A long brace keeps the tower of a field gantry from swinging sideways under its span. At its upper end it meets a 6 mm steel flank on the span's pipe, at its lower end an 8 mm lug on a tower leg. Both faces lie in one plane. Each has a hole for an M16 bolt, and the holes are 5,475 mm apart. From either bolt the plate reaches up to 54 mm along the brace. Side slopes and steering load it with up to 2.5 kN, pushing or pulling. Ten are needed a year, for permanent use outdoors.

At this length buckling decides, so the brace is a tube. A 48.3 × 2.3 mm tube in S235 has a second moment of 88,000 mm⁴. It buckles at π² × 210,000 × 88,000 / 5,475² = 6.1 kN, 2.4 times the push. Its own weight bends it with only about 26 MPa.

The ends are pressed flat and pierced, which saves welded end fittings. Each flat is 130 mm long with its eye 30 mm from the end. That leaves 100 mm before the tube begins to swell, well clear of the plates' 54 mm. The flattened section at the eye, (75 − 17.5) × 4.6 mm, carries 2.5 kN at under 10 MPa.

Pressing closes the tube. For the zinc bath it therefore has 10 mm vents, 205 mm from each end, where it is fully round again.

CAD program (CadQuery, mm):

```python
"""Upper brace."""

from math import pi
import cadquery as cq

EYE = 30
BRACE_D, BRACE_WALL, BRACE_FLAT = 48.3, 2.3, 130
BRACE_LENGTH = 5534
BRACE_VENT = (10, 205)  # for the zinc bath
CLEAR = {16: 17.5}  # ISO 273 medium

WIDE, THICK = pi * (BRACE_D - BRACE_WALL) / 2 + BRACE_WALL, 2 * BRACE_WALL
CONE_END = BRACE_FLAT + 1.2 * BRACE_D


def cone(less, sunk):
    """The transition from the flat end to the round tube."""
    wires = []
    for share, x in ((0.004, BRACE_FLAT), (0.996, CONE_END)):
        w = WIDE + (BRACE_D - WIDE) * share - 2 * less
        h = THICK + (BRACE_D - THICK) * share - 2 * less
        radius = max(BRACE_D / 2 * share - less, h * 0.02) - 0.002
        wire = cq.Workplane("YZ", origin=(x + sunk, 0, 0)).rect(w, h).val()
        wires.append(wire.fillet2D(radius, wire.Vertices()))
    return cq.Solid.makeLoft(wires, True)


def rod(d):
    """A cylinder along X from the cone to the middle of the brace."""
    return cq.Workplane("XY", origin=(CONE_END, 0, 0)).cylinder(
        BRACE_LENGTH / 2 - CONE_END, d / 2, direct=cq.Vector(1, 0, 0), centered=(True, True, False)
    )


def make_upper_brace():
    """Tube along X with both ends pressed flat and an eye in each."""
    holes = (
        cq.Workplane("XY")
        .moveTo(EYE, 0)
        .circle(CLEAR[16] / 2)
        .moveTo(BRACE_VENT[1], 0)
        .circle(BRACE_VENT[0] / 2)
        .extrude(BRACE_D, both=True)
    )
    return (
        cq.Workplane("XY")
        .box(BRACE_FLAT, WIDE, THICK, centered=(False, True, True))
        .union(cone(0, 0))
        .union(rod(BRACE_D))
        .cut(cone(BRACE_WALL, 0.01))
        .cut(rod(BRACE_D - 2 * BRACE_WALL))
        .cut(holes)
        .mirror("YZ", (BRACE_LENGTH / 2, 0, 0), union=True)
    )


result = make_upper_brace()
```
